Covers a servo motor's brake and carries the rear bearing. Heights are mm from the front face; angles start at the power socket.

- Front: 54.98 spigot, 4.5 long, with O-ring.
- Brake: 50 across up to 28.75, with 4 mm notches that pass the M3 screws; three screw heads at radius 21.5 reach 31.25.
- Bearing 12 x 28 x 8 at 29.6, sliding, 86 N across.
- Encoder base: 45.98 pilot over a shield on a floor at 39; three M2.5 screws, radius 20, at 74, 194, 314 degrees.
- Cover: sealed joint at 41; M2.5 screws at (27, -16) and each quarter turn, 4 deep.
- M3 x 40 screws forward, radius 23.4, at 29 degrees and each quarter turn, tips at -4.2.
- Power socket: centre at 12.5, seat 33 from the axis, flange 20 square, tail 11.6; M2.5 screws 14 square, 4 deep.
- Outline: four flats, 39 wide, 60 across.
- IP65; 50,000 yearly.

The bearing has to line up with the spigot in front, so register and bearing seat are bored in one chucking, in an A380 die casting.

The inside is one core that draws out to the front, round the brake. An end wall of 4 mm starts at 32, just behind the brake's screw heads. The bearing sits in a boss of 34.2, with 3.1 of wall, which reaches forward between those heads to save length. Behind the wall, three ribs, 5.6 wide, centre the encoder base and take its screws.

The M3 heads sit at 35.8 in 6 mm counterbores, inside the cover's seal, so their holes need no seals of their own. The cover's screws lie outside it, in blind holes.

The socket's seat stands 3 mm above the flat, on a cast pad 24 wide. It is milled and left bare, which earths the shell. Its window is 12, and its threads are blind.

The model, in CadQuery:

```python
"""Brake housing. Its front face is at z = 0, z points to the rear, and the power socket faces +x.

Each ..._AT is a distance behind the motor's mounting face, which lies 57 in front of this part.
"""

import math
import cadquery as cq

FRAME = 60  # across the flats
FLAT = 39  # width of a flat
EDGE_R = 1
RELIEF_R = 5  # the corner reliefs let a key reach the mounting screws
SEAM = 0.3  # edge break at the seams
HOUSING_AT = 57
COVER_AT = 98
COVER_SCREW = (27, -16)  # one of four
STOCK = 0.4  # left on cast faces that are machined
DRAFT = 0.5  # on the outside of the casting
CORE_DRAFT = 1.5
CAST_R = 0.6  # inside corners of the castings
LEAD_IN = 0.3  # chamfer of bores and spigots
PLATE_REGISTER = 55
PLATE_SPIGOT = 4.5
SPIGOT_ROOM = 0.2  # behind a spigot's end
M2, M2_5, M3 = 2, 2.5, 3
M3_CLEAR = 3.4
PITCH = {M2: 0.4, M2_5: 0.45, M3: 0.5}
O_LEAD_IN = 1
HOUSING_L = COVER_AT - HOUSING_AT
HOUSING_BORE = 53
HOUSING_SCREW_R, HOUSING_SCREW_ANGLE, HOUSING_SCREW_AT, COUNTERBORE_D = 23.4, 29, 92.8, 6  # inside both seals; the tips stop short of the stator's potting, in front
REAR_BOSS_AT, END_WALL_AT, END_WALL_T, SHIELD_AT = 86.4, 89, 4, 96
CARRIER_SEAT_D = 46
REAR_BEARING = (12, 28, 8)  # 6001
ENCODER_SCREW_R = 20
REAR_BOSS_D, RIB_W, CARRIER_SCREW_ANGLE = 34.2, 5.6, 74  # three ribs behind the end wall centre the encoder and take its screws
REAR_THREAD, REAR_DRILL = 6, 7.5  # depths of the blind M2.5 holes
COVER_BORE = 50
POWER_AT, POWER_SEAT, POWER_WINDOW = 69.5, 33, 12  # its middle, its seat's distance from the axis, and the hole for its leads
PAD_W, PAD_STOCK, PAD_R = 24, 0.5, 1.5  # a cast pad carries the seat
POWER_THREAD, POWER_DRILL = 4.7, 5.4  # blind, since they lie outside the seal
POWER_SCREW_SPAN = 14


def polar(radius, degrees):
    return radius * math.cos(math.radians(degrees)), radius * math.sin(math.radians(degrees))


def pinwheel(x, y):
    return [(x, y), (-y, x), (-x, -y), (y, -x)]


def lean(height, degrees=CORE_DRAFT):
    """How far a drafted wall moves over its height."""
    return height * math.tan(math.radians(degrees))


COVER_SCREWS = pinwheel(*COVER_SCREW)
HOUSING_SCREWS = pinwheel(*polar(HOUSING_SCREW_R, HOUSING_SCREW_ANGLE))
CARRIER_SCREWS = [polar(ENCODER_SCREW_R, CARRIER_SCREW_ANGLE + a) for a in (0, 120, 240)]
POWER_SCREWS = pinwheel(POWER_SCREW_SPAN / 2, POWER_SCREW_SPAN / 2)
PAD_L = POWER_AT - HOUSING_AT + PAD_W / 2


def turned(points):
    """A half section through the axis, revolved."""
    return cq.Workplane("XZ").polyline(points).close().revolve(360, (0, 0, 0), (0, 1, 0))


def drafted(outline, z, height, degrees):
    """A prism that narrows from its outline at z, up or down."""
    far = outline(lean(abs(height), degrees)).moved(cq.Location((0, 0, height)))
    return cq.Workplane("XY", origin=(0, 0, z)).placeSketch(outline(0), far).loft(ruled=True)


def tapped(thread, thread_depth, drill_depth):
    """A blind tapped hole that goes down from z = 0."""
    core = (thread - PITCH[thread]) / 2
    return turned([(0, 0), (thread / 2, 0), (thread / 2, -thread_depth), (core, -thread_depth), (core, -drill_depth), (0, -drill_depth - 0.6 * core)]).val()


def body_outline(inset):
    """Four flats between relieved corners."""
    reach = FLAT / 2 + 1
    reliefs = cq.selectors.BoxSelector((-reach, -reach, -1), (reach, reach, 1))
    return (
        cq.Sketch()
        .rect(FRAME - 2 * inset, FLAT - 2 * inset)
        .rect(FLAT - 2 * inset, FRAME - 2 * inset)
        .clean()
        .reset()
        .vertices(-reliefs)
        .fillet(EDGE_R - inset)
        .reset()
        .vertices(reliefs)
        .fillet(RELIEF_R + inset)
        .reset()
    )


def register_cut(d, depth, lead=LEAD_IN):
    """What is turned away to leave a face at z = 0, with a register in it."""
    return [(FRAME, 0), (d / 2 + LEAD_IN, 0), (d / 2, lead), (d / 2, depth), (0, depth), (0, -2), (FRAME, -2)]


def pocket_outline(inset):
    outer, inner, rib = COVER_BORE / 2 - inset, REAR_BOSS_D / 2 + inset, RIB_W / 2 + inset
    a, b = math.degrees(math.asin(rib / outer)), math.degrees(math.asin(rib / inner))
    first, middle, last = [CARRIER_SCREW_ANGLE + angle for angle in (0, 60, 120)]
    return (
        cq.Sketch()
        .arc(polar(outer, first + a), polar(outer, middle), polar(outer, last - a))
        .segment(polar(outer, last - a), polar(inner, last - b))
        .arc(polar(inner, last - b), polar(inner, middle), polar(inner, first + b))
        .segment(polar(inner, first + b), polar(outer, first + a))
        .assemble()
        .reset()
        .vertices()
        .fillet(1.5 - inset)
        .reset()
    )


def rear_pocket():
    """One of three behind the housing's end wall, between the bearing's boss and two ribs."""
    end = HOUSING_L + STOCK
    pocket = drafted(pocket_outline, end, END_WALL_AT + END_WALL_T - HOUSING_AT - end, CORE_DRAFT)
    return pocket.faces("<Z").edges().fillet(CAST_R)


def pad_outline(inset):
    top, bottom = POWER_SEAT + PAD_STOCK, PLATE_REGISTER / 2
    return (
        cq.Sketch()
        .push([((top + bottom) / 2, 0)])
        .rect(top - bottom - 2 * inset, PAD_W - 2 * inset)
        .reset()
        .vertices(">X")
        .fillet(EDGE_R - inset)
        .reset()
    )


def power_pad():
    """It runs out to the housing's front face, where the die parts."""
    return drafted(pad_outline, -STOCK, PAD_L + STOCK, DRAFT).faces(">Z").edges().fillet(CAST_R)


def brake_housing_casting():
    register, room, boss, seat, recess = PLATE_REGISTER / 2 - STOCK, HOUSING_BORE / 2, REAR_BOSS_D / 2, REAR_BEARING[1] / 2 - STOCK, CARRIER_SEAT_D / 2 - STOCK
    step, nose, wall, floor, end = PLATE_SPIGOT + SPIGOT_ROOM - STOCK, REAR_BOSS_AT - HOUSING_AT, END_WALL_AT - HOUSING_AT, SHIELD_AT - HOUSING_AT + STOCK, HOUSING_L + STOCK
    points = [(0, -STOCK), (register, -STOCK), (register - lean(step + STOCK, 2), step), (room, step), (room - lean(wall - step), wall), (boss + lean(wall - nose, 3), wall), (boss, nose), (seat, nose),
              (seat - lean(floor - nose, 2), floor), (recess - lean(end - floor, 3), floor), (recess, end), (0, end)]
    section = (
        cq.Sketch()
        .polygon(points + points[:1])
        .reset()
        .vertices(cq.selectors.BoxSelector((0, wall - 0.01, -1), (FRAME, wall + 0.01, 1)))
        .fillet(CAST_R)
        .reset()
    )
    core = cq.Workplane("XZ").placeSketch(section).revolve(360, (0, 0, 0), (0, 1, 0))
    pocket = rear_pocket()
    pad_foot = cq.selectors.BoxSelector((FRAME / 2 - 1, -PAD_W / 2 - 1, 0), (FRAME / 2 + 0.1, PAD_W / 2 + 1, PAD_L + 1))
    casting = (
        drafted(body_outline, -STOCK, HOUSING_L + 2 * STOCK, DRAFT)
        .union(power_pad())
        .edges(pad_foot)
        .fillet(PAD_R)
        .cut(core)
    )
    for angle in (0, 120, 240):
        casting = casting.cut(pocket.rotate((0, 0, 0), (0, 0, 1), angle))
    return casting


step, nose, floor = PLATE_SPIGOT + SPIGOT_ROOM, REAR_BOSS_AT - HOUSING_AT, SHIELD_AT - HOUSING_AT
seat, recess = REAR_BEARING[1] / 2, CARRIER_SEAT_D / 2
housing = brake_housing_casting().cut(turned(register_cut(PLATE_REGISTER, step, O_LEAD_IN)))
# seats of rear bearing and encoder carrier; rear face
housing = housing.cut(turned([(0, nose), (seat, nose), (seat, floor - LEAD_IN), (seat + LEAD_IN, floor), (recess, floor), (recess, HOUSING_L - LEAD_IN), (recess + LEAD_IN, HOUSING_L),
                              (FRAME, HOUSING_L), (FRAME, HOUSING_L + 1), (0, HOUSING_L + 1)]))
rims = [e for end in ("<Z", ">Z") for e in housing.faces(end).val().outerWire().Edges()]
housing = housing.newObject(rims).chamfer(SEAM)

rear = cq.Workplane("XY", origin=(0, 0, HOUSING_L))
rear_hole = tapped(M2_5, REAR_THREAD, REAR_DRILL)
housing = (
    housing.copyWorkplane(rear)
    .pushPoints(HOUSING_SCREWS)
    .cboreHole(M3_CLEAR, COUNTERBORE_D, COVER_AT - HOUSING_SCREW_AT, COVER_AT - END_WALL_AT + 1)
    .copyWorkplane(rear)
    .pushPoints(CARRIER_SCREWS)
    .hole(M2_5)
    .copyWorkplane(rear)
    .pushPoints(COVER_SCREWS)
    .cutEach(lambda loc: rear_hole.moved(loc), True)
)

# the power socket's seat stays bare, and earths its shell
power_seat = cq.Workplane("YZ", origin=(POWER_SEAT, 0, POWER_AT - HOUSING_AT))
power_hole = tapped(M2_5, POWER_THREAD, POWER_DRILL)
housing = housing.cut(cq.Workplane("YZ", origin=(POWER_SEAT, 0, POWER_AT - HOUSING_AT)).rect(2 * FRAME, 2 * FRAME).extrude(FRAME))
housing = (
    housing.copyWorkplane(power_seat)
    .pushPoints([(0, 0)])
    .cskHole(POWER_WINDOW, POWER_WINDOW + 2 * LEAD_IN, 90, FRAME / 4)
    .copyWorkplane(power_seat)
    .pushPoints(POWER_SCREWS)
    .cutEach(lambda loc: power_hole.moved(loc), True)
)

result = housing
```
